100,000 a year: the swivel pin between a window operator's arm and its plastic sliding shoe. Measure from the arm's top face. The arm is 3 mm thick there, hardened, with a 4.2 mm hole. The shoe's flange lies on top, 3 mm thick with a 5.6 mm hole, and must turn freely for 10,000 cycles yet never lift off. A taller part of the shoe begins 4.6 mm from the pin's axis. The sash pulls with 50 N sideways, acting 5.9 mm above the arm. Below the arm there are 8 mm down to the sill. It is exposed to rain, and its top can be seen with the window open.

The joint must be tight in the arm and loose in the shoe, so the pin has a shoulder. It is 5.3 mm across and 3.4 mm high. It seats on the arm, leaving the 3 mm flange 0.4 mm of end play and 0.3 mm across its hole.

The head is 8 mm across. It covers the shoe's hole by 1.2 mm all round and still clears the taller part. A low dome brings it to 1.8 mm.

Below the shoulder, a 4 mm tail passes through the arm and is upset to 6.2 × 1.6 mm, well above the sill. The pull bends it with 50 N × 5.9 mm = 295 N·mm, or about 47 MPa, so soft cold-heading steel is strong enough, and it upsets without cracking. Cold heading makes the stepped shape without turning. The pin is painted.

The part in FreeCAD (millimetres):

```python
"""Shoe rivet. z = 0 is the shoulder, which seats on the arm."""

import FreeCAD as App
import Part
from FreeCAD import Vector

ARM_T = 3
SHOE_T = 3
HEAD_D, HEAD_H = 8, 1.8
SHOULDER_D = 5.3
SHOULDER_L = SHOE_T + 0.4
RIVET_D = 4
UPSET_D = 6.2
UPSET_H = 1.6
upset = True

# Upsetting also swells the tail into the arm's hole; it is drawn as headed there
end = -ARM_T - UPSET_H * (1 if upset else (UPSET_D / RIVET_D) ** 2)
tail_d = UPSET_D if upset else RIVET_D
tail = Part.makeCylinder(tail_d / 2, -ARM_T - end, Vector(0, 0, end))

crown = SHOULDER_L + HEAD_H
dome_h = HEAD_H - HEAD_H / 3
dome_r = ((HEAD_D / 2) ** 2 + dome_h ** 2) / (2 * dome_h)  # centred on the axis
dome = Part.makeSphere(dome_r, Vector(0, 0, crown - dome_r))
head = Part.makeCylinder(HEAD_D / 2, HEAD_H, Vector(0, 0, SHOULDER_L)).common(dome)

shoulder = Part.makeCylinder(SHOULDER_D / 2, SHOULDER_L)
shank = Part.makeCylinder(RIVET_D / 2, ARM_T, Vector(0, 0, -ARM_T))

result = head.multiFuse([shoulder, shank, tail]).removeSplitter()
Part.show(result)
```
